This pin links the end of a jack screw to the lever that tilts a glass lifter, and it must come out for service. The lever is a pair of 9.5 mm plates with 16 mm holes, their inner faces 30 mm and outer faces 49.1 mm apart; between them sits the screw's eye, 29 mm wide over two flanged bronze bushes of 16 mm bore, which swings through about 90 degrees, and beyond each plate 45 mm is free with the lever upright, and over 100 mm with it tilted level. The pull is 6 kN in normal lifting and 10 kN when the drive meets its end stop, in rain and dust, and we build 80 lifters a year.

Bending decides this pin, since each plate's force acts about 10.7 mm from the bush's. At 10 kN that makes 5,000 x 10.7 = 53,500 N mm, and on a 15.9 mm pin 136 MPa. Heat-treated 42CrMo4 carries that easily and gives the bronze a hard partner. Shear is only 25 MPa over two sections.

It is turned from bar in one piece. The 15.9 mm shank leaves at most 0.1 mm to run in the bushes. A head 22 mm across and 4 mm thick stops it on one side. On the other, a groove 12 mm in diameter and 1.5 mm wide takes a standard spring clip, so the pin comes out without a press. Over its head it is 59.8 mm long, too much for the 45 mm beside an upright lever, so it is drawn with the lever level. Take the glass off and prop the tilting frame first, since this pin is what holds it.

Head and groove are 49.76 mm apart, 0.7 mm more than the plates, so the clip never clamps them. Six millimetres of shank, groove included, lie past the grip, with a chamfer to lead the pin in.

The part in CadQuery (millimetres):

```python
"""Eye pin."""

import cadquery as cq

T10 = 9.53
RUN = 0.1
PIVOT_D = 16
LEVER_X = 15
LEVER_OUT = LEVER_X + T10
CLIP_GROOVE_D, CLIP_GROOVE_W, EYE_PIN_HEAD_D, EYE_PIN_HEAD, EYE_PIN_TAIL = 12, 1.5, 22, 4, 6  # for a DIN 6799 clip
EYE_PIN_GRIP = 2 * LEVER_OUT + 0.7

r, groove, end = (PIVOT_D - RUN) / 2, CLIP_GROOVE_D / 2, EYE_PIN_GRIP + EYE_PIN_TAIL

result = (
    cq.Workplane("XZ")
    .polyline([
        (0, -EYE_PIN_HEAD),
        (EYE_PIN_HEAD_D / 2, -EYE_PIN_HEAD),
        (EYE_PIN_HEAD_D / 2, 0),
        (r, 0),
        (r, EYE_PIN_GRIP),
        (groove, EYE_PIN_GRIP),
        (groove, EYE_PIN_GRIP + CLIP_GROOVE_W),
        (r, EYE_PIN_GRIP + CLIP_GROOVE_W),
        (r, end - 1),
        (r - 1, end),
        (0, end),
    ])
    .close()
    .revolve(360, (0, 0), (0, 1))
)
```
